Please draw the straight forearm between a robot's elbow piece and its first wrist housing. The two mating faces are 135 mm apart; count z from the wrist face. Both neighbours are Ø79.6.

At z = 0 the wrist housing has a Ø38 bore, a Ø3 dowel on Ø64 at 22.5°, and four M5 screws on Ø50 at 45°, 135°, 225° and 315° that enter the forearm leaning 30° toward the plane x = 0, with no lean in y (x points to 0°).

At z = 135 the elbow has a Ø37.96 spigot, 3 mm high, four M5 threads on Ø50 at 0/90/180/270°, and a slip hole for a Ø3 dowel on Ø64 at 67.5°. The elbow is closed behind those threads, and no screw may show outside. This seam is made first, while the wrist end is open.

A 4.4 mm braided cable runs through, gripped at the wrist end by a Ø30 bush. Bending reaches 105 N m. Expect dust and spray. We build 1,000 a year.

The elbow screws can only be driven from inside, with the driver entering at the wrist end. That decides the shape: the wrist end wall has four Ø10 holes in line with them, set 45° from the slanted threads.

I cast the tube in A356 round a sand core, because the hollow is Ø72 between two narrower ends; then it is milled and painted. The wall is 3.8 mm. The section modulus is about 16,400 mm³, so 105 N m gives 6.4 MPa.

The wrist wall is 10 mm thick to hold the slanted M5 threads. It has a Ø37.96 spigot, 3 mm high, and a Ø30 hole for the cable bush.

At the elbow an 8 mm flange is bored Ø38 for the neighbour's spigot. A Ø60 undercut behind it gives the screw heads a flat seat on 7 mm of metal. The dowel is pressed into this flange.

Bare metal faces alone would let spray creep in at both seams. So each gets a 1 mm bead of neutral-cure silicone sealant on about Ø73, laid just before the seam is closed. That is midway between the dowel's hole, which reaches out to Ø67, and the face's broken edge at Ø78.8, so the screws and the dowel stay on the dry side. The screws are tightened before the silicone skins over: the faces then still meet metal to metal, and the 135 mm holds.

The model, in CadQuery:

```python
"""Forearm tube. At assembly each end face is sealed with a bead of silicone, about 73 in diameter."""

import math
import cadquery as cq

FOREARM = 240
LEAD = 0.4  # lead-in chamfer
PLAY = 0.04
CLEAR = {2: 2.4, 2.5: 2.9, 3: 3.4, 4: 4.5, 5: 5.5, 6: 6.6}
DOWEL_D = 3
DOWEL_SLIP = 3.03
DOWEL_OUT = 3.5
DOWEL_DEEP = 5
NECK_STEP = 0.2
SOCKET_T, SEAT_T, SEAT_CUT = 8, 7, 3  # flange at the elbow end, its thickness under screw heads, the undercut's width
SPIGOT_T, SPIGOT_H, SPIGOT_WALL = 10, 3, 4  # end wall of a tube
LINK_SCREW = 5
SLANT = 30
ACCESS_D, ACCESS_TURN = 10, 45  # driver holes in the forearm's end wall
ELBOW_REACH = 57
ELBOW_WALL = 4
QUARTERS = range(45, 360, 90)

# Sizes of the wrist joint
d = 80  # housing
neck_x = 48
pilot = 38
link_circle = 50
screws = 8
circle = 64

neck_r = d / 2 - NECK_STEP
dowel_angle = 360 / screws / 2
seat_d = link_circle + 2 * LINK_SCREW
FOREARM_TUBE = FOREARM - ELBOW_REACH - neck_x


def polar(r, angle):
    return r * math.cos(math.radians(angle)), r * math.sin(math.radians(angle))


def reamed(angle, z, d, depth):
    """A dowel hole with its narrower pilot drilled deeper; a negative depth goes down."""
    start = cq.Workplane("XY", origin=(*polar(circle / 2, angle), z))
    drilled = start.circle((round(d) - 0.2) / 2).extrude(depth + math.copysign(0.6, depth))
    return start.circle(d / 2).extrude(depth, combine=False).union(drilled)


# The turned shell with the forearm's cored hollow, as (radius, z)
first, wide = pilot / 2 - SPIGOT_WALL, d / 2 - ELBOW_WALL
spigot_r, bore_r = (pilot - PLAY) / 2, pilot / 2
end = FOREARM_TUBE - SOCKET_T
part = (
    cq.Workplane("XZ")
    .polyline([
        (first, -SPIGOT_H),
        (spigot_r - LEAD, -SPIGOT_H),
        (spigot_r, -SPIGOT_H + LEAD),
        (spigot_r, 0),
        (neck_r - LEAD, 0),
        (neck_r, LEAD),
        (neck_r, FOREARM_TUBE - LEAD),
        (neck_r - LEAD, FOREARM_TUBE),
        (bore_r + LEAD, FOREARM_TUBE),
        (bore_r, FOREARM_TUBE - LEAD),
        (bore_r, FOREARM_TUBE - SEAT_T),
        (seat_d / 2, FOREARM_TUBE - SEAT_T),
        (seat_d / 2, end),
        (wide - 2, end),
        (wide, end - 2),
        (wide, SPIGOT_T + 2),
        (wide - 2, SPIGOT_T),
        (first, SPIGOT_T),
    ])
    .close()
    .revolve(360, (0, 0, 0), (0, 1, 0))
)

# The end that enters a neck: dowel hole, slanted link screws and driver holes
part = part.cut(reamed(dowel_angle, 0, DOWEL_SLIP, DOWEL_OUT + 1))
for a in QUARTERS:
    x, y = polar(link_circle / 2, a)
    lean = math.copysign(SLANT, -x)
    along = cq.Vector(math.sin(math.radians(lean)), 0, math.cos(math.radians(lean)))
    thread = (
        cq.Workplane(cq.Plane(origin=(x, y, 0), xDir=(0, 1, 0), normal=along))
        .workplane(offset=-2)
        .circle(LINK_SCREW / 2)
        .extrude(SPIGOT_T + 6)
    )
    part = part.cut(thread)
access = (
    cq.Workplane("XY")
    .pushPoints([polar(link_circle / 2, a + ACCESS_TURN) for a in QUARTERS])
    .circle(ACCESS_D / 2)
    .extrude(SPIGOT_T + 1)
)
part = part.cut(access)

# The elbow end: screw holes and dowel hole
clearance = (
    cq.Workplane("XY", origin=(0, 0, FOREARM_TUBE))
    .pushPoints([polar(link_circle / 2, a + ACCESS_TURN) for a in QUARTERS])
    .circle(CLEAR[LINK_SCREW] / 2)
    .extrude(-SOCKET_T)
)
part = part.cut(clearance)
part = part.cut(reamed(dowel_angle + ACCESS_TURN, FOREARM_TUBE, DOWEL_D, -DOWEL_DEEP))

result = part
```
